Something has to keep a gear from sliding off its splined shaft while the machine tips it every way. The shaft has an M12 thread in its end.

Datum is the gear's outer face and axis. The shaft ends 1 mm below that face, and a shoulder on it, 60 mm in diameter, backs the gear's inner face. The splines in the gear's bore reach out to 54.6 mm diameter. A turning table passes 11 mm above the face and must not be touched. The mating gear's teeth come within 40 mm of the axis. The gear has straight teeth, so the axial force is little more than its own weight, though it starts and reverses often. There is some grease. We build 60 machines a year, with one of these in each.

The 11 mm below the table decide this part. An M12 cap screw's head is 12 mm high by itself, so the screw must be countersunk into the washer.

The washer is 9 mm thick, which leaves 2 mm to the table. The 90 degree countersink opens to 26.9 mm and runs down 6.7 mm to a 13.5 mm hole, so 2.3 mm of full hole remain beneath it.

At 64 mm across, it covers the ends of the splines and bears on nearly 4 mm of solid gear all round. Its edge stays 8 mm clear of the mating teeth. Since the shaft stops 1 mm short, the washer clamps the gear and not the shaft's end.

Turned from C45 bar and blackened; the load is small, and grease does the rest against rust. Both edges are chamfered by 1 mm.

The part in build123d (millimetres):

```python
"""Pinion washer."""

from build123d import *

LEAD_IN, SHOULDER_R = 1, 0.8
CLEAR = {4: 4.5, 5: 5.5, 6: 6.6, 8: 9, 10: 11, 12: 13.5, 16: 17.5}
COUNTERSINK = {6: 13.44, 12: 26.88}  # ISO 10642
PINION_WASHER_D, PINION_WASHER_T = 64, 9


def stepped(*steps):
    """Half section of a shaft from steps (diameter, from, to) that shrink along z, with a lead-in at each outer corner."""
    d, z0, _ = steps[0]
    line = [(d / 2 - LEAD_IN, z0), (d / 2, z0 + LEAD_IN)]
    for k, (d, z0, z1) in enumerate(steps):
        line += [(d / 2, z0)] * (k > 0) + [(d / 2, z1 - LEAD_IN), (d / 2 - LEAD_IN, z1)]
    return line


def shaft(steps, rounded=False):
    line = stepped(*steps)
    with BuildPart(mode=Mode.PRIVATE) as turned:
        with BuildSketch(Plane.XZ) as half:
            Polygon((0, line[0][1]), *line, (0, line[-1][1]), align=None)
            if rounded:
                fillet([half.vertices().sort_by_distance((d / 2, z, 0))[0] for d, z, _ in steps[1:]], SHOULDER_R)
        revolve(axis=Axis.Z)
    return turned.part


def disc(d, thick, screw):
    with BuildPart(mode=Mode.PRIVATE) as plate:
        add(shaft([(d, 0, thick)]))
        Hole(CLEAR[screw] / 2)
    return plate.part


with BuildPart() as washer:
    add(disc(PINION_WASHER_D, PINION_WASHER_T, 12))
    with Locations((0, 0, PINION_WASHER_T)):
        CounterSinkHole(CLEAR[12] / 2, COUNTERSINK[12] / 2, counter_sink_angle=90)

result = washer.part
```
